The forearm of a subsea arm turns on a fixed steel elbow pin of 15.85 mm. Please design the bearing on its upper side. It sits in a 19 mm bore in the aluminium bracket, whose top face is 25 mm above the forearm's middle. At 33.5 mm a stainless face, 40 mm across, belongs to the link. The bearing must also take the thrust between bracket and link, with 0.25 mm of end float.

About 2.5 kN of radial load comes on it when the elbow cylinder stalls at relief pressure. The elbow swings 55 degrees, slowly. No grease will stay in there, because sea water washes through. We fit one per arm, 60 a year.

Slow swinging in sea water without grease suits acetal: it runs on stainless steel, doesn't corrode and swells little. A flanged bush turned from bar covers both the radial load and the thrust.

The gap between bracket and link is 8.5 mm. Less the 0.25 mm of float, the flange is 8.25 mm thick. At 27 mm across it has a 4 mm shoulder on the bracket and runs well inside the 40 mm steel face.

The body goes 17 mm into the bracket. Counting only that length, 2.5 kN / (16 × 17 mm) is 9 MPa, acceptable for occasional stalls. The body is 0.08 mm over the 19 mm bore, for a press fit, and the flange keeps it captive if that fit relaxes. Pressing closes the bore, so I turn it to 16.0 mm, which leaves about 0.07 mm on the pin. The leading end is chamfered 0.5 mm to start it square.

The part in CadQuery (millimetres):

```python
"""Elbow collar. z = 0 lies on the bracket's top face, and z points down into its bore."""

import math
import cadquery as cq

FLOAT = 0.25  # end float at each thrust face
TIGHT = 0.08  # plastic bush over its seat; its flange also keeps it captive
LEAD = 0.5  # lead-in chamfer
LINK_GAP = 67
PIN_D = 16
PIVOT_D = 19
ELBOW_COLLAR_D = 27
BUSH_L = 17
BRACKET_H = 50


def steps(start, *rows, way=1):
    """Half outline (r, z) of a stepped shaft. A row is (diameter, end, chamfer at its start, chamfer at its end)."""
    points, z = [], start
    for d, end, first, last in rows:
        r = d / 2
        points += [(r - way * first, z), (r, z + first)] if first else [(r, z)]
        points += [(r, end - last), (r - way * last, end)] if last else [(r, end)]
        z = end
    return [p for k, p in enumerate(points) if k == 0 or math.dist(p, points[k - 1]) > 1e-6]


def bores(start, *rows):
    """Half outline of a stepped bore; rows as for steps."""
    return steps(start, *rows, way=-1)


def top_hat(flange_d, flange_t, seat_d, bore, length=BUSH_L):
    """Outlines of a flanged bush; z = 0 is under the flange."""
    return steps(-flange_t, (flange_d, 0, LEAD, 0), (seat_d + TIGHT, length, 0, LEAD)), bores(-flange_t, (bore, length, 0.3, 0.3))


def turned(outside, inside):
    return (
        cq.Workplane("XZ")
        .polyline(outside + inside[::-1])
        .close()
        .revolve(360, (0, 0, 0), (0, 1, 0))
    )


ELBOW_ROOM = (LINK_GAP - BRACKET_H) / 2 - FLOAT
ELBOW_COLLAR = top_hat(ELBOW_COLLAR_D, ELBOW_ROOM, PIVOT_D, PIN_D)

result = turned(*ELBOW_COLLAR)
```
